This is the middle shaft of a two-stage spur gearbox that drives a pallet truck's wheel. It takes torque from a large first-stage gear and passes it to the gear on the wheel's axle.

Measure along the shaft from the outer face of the first bearing. Two ball bearings, 25 × 47 × 12, lie at 0 to 12 and 56 to 68 mm. The first-stage gear has a 24.96 mm bore, is shrunk on the shaft to carry the torque, and occupies 13 to 29 mm. The axle's gear lies at 30 to 52 mm: module 2, 82 teeth, 20° pressure angle, centre distance 99 mm.

The worst torque is 46 N m, when the motor's brake closes, in either direction. Speed is up to 520 rpm, in an oil bath. 300 a year.

A centre distance of 99 mm at module 2 leaves 99 − 82 = 17 teeth for the pinion. Its root is 29 mm across. A separate pinion on a 25 mm shaft would have 2 mm of metal over the bore and no room for a keyway, so the teeth are cut in the shaft itself.

At 46 N m the tooth force is 46 / 0.017 = 2.7 kN, and tooth bending about 2,700 / (22 × 2 × 0.30) = 205 MPa. That asks for 42CrMo4, hardened to 50 HRC.

The shaft is turned, hobbed and keywayed, then hardened and ground. The teeth run from 29 to 53 mm, 1 mm past the mating gear at each end. Their inner end is the shoulder for the first-stage gear. Beyond them a 28.6 mm core, just under the root, lets the hob run out and stops the second bearing. Bearings and gear share one ground size, 25.012 mm. An 8 mm keyway sits under the gear, for a key that backs up the shrink fit.

The model, in FreeCAD:

```python
"""Lay shaft, along z. The first bearing's outer face, from which the brief measures, is at z = 46."""

import math
import FreeCAD as App
import Part
from FreeCAD import Vector

GRIP = 0.012  # on the diameter of a seat for a turning inner ring, m5
SIDES = (1, -1)  # right, left


def polar(centre, radius, degrees):
    return centre + Vector(radius * math.cos(math.radians(degrees)), radius * math.sin(math.radians(degrees)), 0)


STAGE_2 = (2, 17, 82)
BACKLASH = 0.1
FLOOR_X = 58
SPLIT_X = 101


def teeth(z, module, count):
    """An involute spur gear of 20 degrees, with a tooth on +x."""
    centre = Vector(0, 0, z)
    pressure = math.radians(20)
    base, tip, root = module * count / 2 * math.cos(pressure), module * (count / 2 + 1), module * (count / 2 - 1.25)
    involute = lambda angle: math.tan(angle) - angle
    half = lambda r: math.degrees((math.pi / 2 - BACKLASH / module) / count + involute(pressure) - involute(math.acos(min(1, base / r))))
    foot = max(base, root)
    edges = []
    for middle in (360 * k / count for k in range(count)):
        for side in SIDES:
            flank = [polar(centre, r, middle + side * half(r)) for r in (foot, 0.6 * foot + 0.4 * tip, tip)]
            edges.append(Part.Arc(*flank).toShape())
            if foot > root:
                edges.append(Part.makeLine(polar(centre, root, middle + side * half(foot)), flank[0]))
        edges.append(Part.makeLine(*[polar(centre, tip, middle + side * half(tip)) for side in SIDES]))
        edges.append(Part.makeLine(polar(centre, root, middle + half(foot)),
                                   polar(centre, root, middle + 360 / count - half(foot))))
    return Part.Face(Part.Wire(Part.sortEdges(edges)[0]))


def keyway(width, floor, middle, length):
    """A DIN 6885 keyway in a shaft along z, open toward +x."""
    r = width / 2
    low, high = middle - length / 2 + r, middle + length / 2 - r
    outline = Part.Wire([
        Part.makeLine(Vector(floor, r, low), Vector(floor, r, high)),
        Part.Arc(Vector(floor, r, high), Vector(floor, 0, high + r), Vector(floor, -r, high)).toShape(),
        Part.makeLine(Vector(floor, -r, high), Vector(floor, -r, low)),
        Part.Arc(Vector(floor, -r, low), Vector(floor, 0, low - r), Vector(floor, r, low)).toShape(),
    ])
    return Part.Face(outline).extrude(Vector(10, 0, 0))


GEAR_1_X = (62, 75)
GEAR_2_X = (76, 98)
LAY_KEY = 66.5

shaft = Part.makeCylinder((25 + GRIP) / 2, SPLIT_X + 13 - (FLOOR_X - 12), Vector(0, 0, FLOOR_X - 12))
shaft = shaft.makeChamfer(0.8, [e for e in shaft.Edges if isinstance(e.Curve, Part.Circle)])
collar = Part.makeCylinder(28.6 / 2, SPLIT_X + 1 - GEAR_1_X[1], Vector(0, 0, GEAR_1_X[1]))
gear = teeth(GEAR_1_X[1], *STAGE_2[:2]).extrude(Vector(0, 0, GEAR_2_X[1] + 1 - GEAR_1_X[1]))
shaft = shaft.fuse(collar).fuse(gear).removeSplitter()
shaft = shaft.cut(keyway(8, 8.5, LAY_KEY, 14))

result = shaft
Part.show(result)
```
